Design the shaft of a small frameless motor that drives a robot's wrist by wire ropes. 24 a year.

Datum: rear face of the rear bearing, z forwards.
- Bearings 8 × 16 × 5 at z = 0 to 5 and 39.5 to 44.5.
- Rotor with a 10 mm bore, glued on, from 8.5 to 36.5.
- An encoder magnet, 6 mm across, glued to the rear end at z = −1.
- Two pairs of 0.53 mm ropes, one pair for each direction, run to a 26 mm pulley at z = 51.5 to 70.5; the reduction is 3.1 to 1. They need 14 turns, each 1.06 mm wide. Each rope ends in a 1.2 mm ball.
- One pair ends on this shaft. The other ends on a loose drum half, bore 4.05 and 8 long, which starts at z = 64.5, is turned for tension and is clamped by an M4 nut.
- Peak torque 0.6 N m, so 141 N on a pair.

A reduction of 3.1 on a 26 mm pulley makes the drum 8 mm across, the same as the bearings' bore. So the shaft itself is the drum: no separate pinion, and the front bearing slides on over it. Stainless 303 turns well and won't rust under bare ropes.

From the rear it steps from 8 mm to 9.95 mm for the glued rotor, with 0.05 mm left for the adhesive, and back to 8 mm. The 9.95 mm length ends at both bearings and locates them. At z = 64.5 it drops to 4 mm, which gives the loose half its face to clamp on, and it ends in the M4 thread.

Two rope ends lie at z = 50.3 and 52.0, a quarter turn apart. For each, a 1.3 mm pocket is drilled from the far side to 0.8 mm under the skin, and a 0.7 mm hole goes on through. The ball can't follow the rope.

CAD program (CadQuery, mm):

```python
"""Wrist motor shaft. The rear face of the rear bearing, the brief's z = 0, is at z = 108.5 here."""

import cadquery as cq

BOND = 0.05
ROPE_ENDS = {0.4: (0.9, 1.6), 0.53: (0.7, 1.3), 0.8: (1.1, 2.1), 0.9: (1.1, 2.1), 1: (1.2, 2.1), 1.2: (1.4, 2.6), 1.6: (1.8, 3.3), 2: (2.3, 4.2)}  # by rope: the hole that it passes, the pocket for the ball behind
WRIST_SEAT_Z = 104
WRIST_PINION_D = 8
WRIST_CABLES = (0.53, 0.8, 1)
WRIST_PINION_Z = 173
WRIST_PINION_L = 8
WRIST_SHAFT_ANCHORS = (158.8, 160.5)
DRILL_POINT = 0.3  # of the diameter


def step(diameter, start, end, corners, edge=0.3):
    """A round step of the shaft, chamfered at the selected ends."""
    return (
        cq.Workplane("XY", origin=(0, 0, start))
        .circle(diameter / 2)
        .extrude(end - start)
        .faces(corners)
        .edges()
        .chamfer(edge)
    )


def cross_anchor(rope, d, z, angle):
    """Anchor across a small drum: the pocket is drilled from the far side and stops short of the skin."""
    hole, ball = ROPE_ENDS[rope]
    skin = round(0.6 * ball, 1)
    floor = d / 2 - skin
    return (
        cq.Workplane("XY")
        .polyline([
            (0, -d / 2),
            (ball / 2, -d / 2),
            (ball / 2, floor),
            (hole / 2, floor + DRILL_POINT * (ball - hole)),
            (hole / 2, d / 2),
            (0, d / 2),
        ])
        .close()
        .revolve(360, (0, 0, 0), (0, 1, 0))
        .rotate((0, 0, 0), (0, 0, 1), angle - 90)
        .translate((0, 0, z))
    )


end = WRIST_PINION_Z + WRIST_PINION_L
shaft = (
    step(8, WRIST_SEAT_Z + 3.5, WRIST_SEAT_Z + 9.5, "<Z")
    .union(step(10 - BOND, WRIST_SEAT_Z + 9.5, 148, "<Z or >Z"))
    .union(step(WRIST_PINION_D, 148, WRIST_PINION_Z, ">Z"))
    .union(step(4, WRIST_PINION_Z, end + 4, ">Z"))
)
for z, angle in zip(WRIST_SHAFT_ANCHORS, (90, 0)):
    shaft = shaft.cut(cross_anchor(WRIST_CABLES[0], WRIST_PINION_D, z, angle))

result = shaft
```
